Six hand-set hoses spray cutting oil at 2 bar on a lathe's tools, and one manifold under a sheet shelf feeds them and carries their valves, which have G3/8 threads 11 long and a bore of 7. Measured rearward from the shelf's front face, the valves hang straight down at 48, 88, 133, 183, 238 and 288, with their seats 68 below the shelf's underside, and the feed hose comes from behind to a G1/2 port at 453, its axis 44 below the shelf. The shelf slopes by 4.2 degrees across the manifold and ends at a beam at 318, whose lower edge is level with the shelf; 300 manifolds are needed a year.

All six hoses should get their share, so the gallery must not be the narrow place. Six valve bores of 7 add up to 231 mm²; a gallery of 18 has 254.

It is drilled from the rear end and stops 23 mm before the front, so there is nothing to plug. The feed's G1/2 thread is cut in its mouth. The block is 44 x 44 and 448 long, with the gallery 24 above its underside. That leaves 15 mm below the gallery, enough for 13 of thread in each G3/8 port.

Two feet lead up to the shelf, 250 apart and 22 to 25 tall. Their tops are milled to the shelf's 4.2 degrees, so the valves hang plumb, and the block passes under the beam with room to spare. An M6 screw from above holds each foot.

I mill everything from one piece of 6061: it drills and threads easily, and there are no joints to leak. The lower long edges are rounded to 10, and the outside is painted black.

The part in OpenSCAD (millimetres):

```openscad
// Oil manifold, drawn where it sits in the lathe: y runs rearward and z up.
// The shelf's front face is at y = 447, and its underside is at SEAT_Z over the manifold's middle.

$fn = 96;
eps = 0.01;

SHEET = 2;
JAMB_LEFT = 285;
JAMB_RIGHT = 1332;
SHELF_LEFT_Z = 1510;
SHELF_RIGHT_Z = 1586;

SCREW_D = 6;
SCREW_LENGTH = 12;
SCREW_PITCH = 1;
SCREW_YS = [470, 720];

SHELF_SLOPE = atan2(SHELF_RIGHT_Z - SHELF_LEFT_Z, JAMB_RIGHT - JAMB_LEFT);
MANIFOLD_X = 1150;
MANIFOLD_Z = 1505;
MANIFOLD_EDGE = 10;
VALVE_YS = [735, 685, 630, 580, 535, 495];
SEAT_Z = SHELF_LEFT_Z + (MANIFOLD_X - JAMB_LEFT) * tan(SHELF_SLOPE);

// Extrudes an (x, z) profile from y0 to y1
module prism_y(y0, y1) {
    translate([0, y1, 0])
        rotate([90, 0, 0])
            linear_extrude(height = y1 - y0)
                children();
}

module bore_y(y0, y1, d) {
    translate([MANIFOLD_X, y0, MANIFOLD_Z + 24])
        rotate([-90, 0, 0])
            cylinder(d = d, h = y1 - y0);
}

// Places children on the sloping seat under the shelf
module on_seat() {
    translate([MANIFOLD_X, 0, SEAT_Z])
        rotate([0, -SHELF_SLOPE, 0])
            children();
}

module body_profile() {
    hull() {
        for (side = [-1, 1])
            translate([MANIFOLD_X + side * (22 - MANIFOLD_EDGE), MANIFOLD_Z + MANIFOLD_EDGE])
                circle(r = MANIFOLD_EDGE);
        translate([MANIFOLD_X - 22, MANIFOLD_Z + MANIFOLD_EDGE])
            square([44, 44 - MANIFOLD_EDGE]);
    }
}

module pad_profile() {
    dx = 22 * cos(SHELF_SLOPE);
    dz = 22 * sin(SHELF_SLOPE);
    polygon([
        [MANIFOLD_X - dx, MANIFOLD_Z + 22],
        [MANIFOLD_X + dx, MANIFOLD_Z + 22],
        [MANIFOLD_X + dx, SEAT_Z + dz],
        [MANIFOLD_X - dx, SEAT_Z - dz]
    ]);
}

module tapped_holes() {
    depth = SCREW_LENGTH + 3 * SCREW_PITCH;
    on_seat()
        for (y = SCREW_YS)
            translate([0, y, SHEET - depth])
                cylinder(d = SCREW_D, h = depth - SHEET + eps);
}

// Six ports G3/8, fed through a port G1/2 at its rear end
difference() {
    union() {
        prism_y(452, 900) body_profile();
        for (y = SCREW_YS)
            prism_y(y - 18, y + 18) pad_profile();
    }

    bore_y(475, 882 + eps, 18);
    bore_y(882, 900 + eps, 20.96);

    for (y = VALVE_YS)
        translate([MANIFOLD_X, y, MANIFOLD_Z - eps])
            cylinder(d = 16.66, h = 24 + eps);

    tapped_holes();
}
```
